On a tracked mower, the outer end of the track-tensioning axle needs a piece that clamps the wheel bearing and keeps mud off it.

All lengths run outward from the outer face of the bearing's inner ring.

- The ring is 28.6 mm across. The part presses on it and must not touch the outer ring or the wheel, which turn.
- The 20 mm axle ends at 23.5 mm and has an M10 thread in its end. A hexagon bolt there pulls the part inward with about 15 kN.
- The wheel's hub reaches 6 mm and has a 46.9 mm bore, chamfered to 48.5 mm at its mouth and open to the weather.
- The part is in plain view and may be struck by branches.
- Make 600 a year.

Spacer, washer and shield can be one turned piece. I take C45 bar, zinc plated.

A neck 28 mm across and 7 mm long stands on the inner ring. Its bore is 21 mm and 24 mm deep, so the axle ends 0.5 mm short of the floor and the bolt clamps the bearing, not the axle. The floor is 4 mm thick with an 11 mm hole for the bolt. On the neck's chamfered end 15 kN makes about 78 MPa.

Beyond the neck a 46 mm rim stands 1 mm in front of the turning hub and covers all but the outer 1.25 mm of its 48.5 mm mouth. The gap, 1.6 mm at its narrowest, keeps most mud away from the bearing's seal. From the rim a 20 mm radius domes in to a 20 mm flat under the bolt head, so branches slide off.

The part in build123d (millimetres):

```python
"""Hub cap."""

from build123d import *

CLEAR = {3: 3.2, 5: 5.5, 6: 6.6, 8: 9, 10: 11}
TRACK_X = 379
WHEEL_OFF = 42
BEARING_W = 14
SPACER_D, SPACER_BORE = 28, 21
GUARD_X = 452
GUARD_SPACER_L = GUARD_X - (TRACK_X + WHEEL_OFF + BEARING_W / 2)
WASHER_T = 4
CAP_D, CAP_TOP_D, CAP_NECK, CAP_RIM, CAP_DOME_R = 46, 20, 7, 3, 20
CAP_L = GUARD_SPACER_L + WASHER_T

neck, rim, shoulder = SPACER_D / 2, CAP_D / 2, CAP_NECK + CAP_RIM
inside = [(CAP_TOP_D / 2, CAP_L), (CLEAR[10] / 2, CAP_L), (CLEAR[10] / 2, GUARD_SPACER_L), (SPACER_BORE / 2, GUARD_SPACER_L), (SPACER_BORE / 2, 0.5), (SPACER_BORE / 2 + 0.5, 0)]
with BuildPart() as cap:
    with BuildSketch(Plane.XZ):
        with BuildLine():
            Polyline(*inside, (neck - 0.5, 0), (neck, 0.5), (neck, CAP_NECK), (rim, CAP_NECK), (rim, shoulder))
            RadiusArc((rim, shoulder), inside[0], -CAP_DOME_R)
        make_face()
    revolve(axis=Axis.Z)

result = cap.part
```
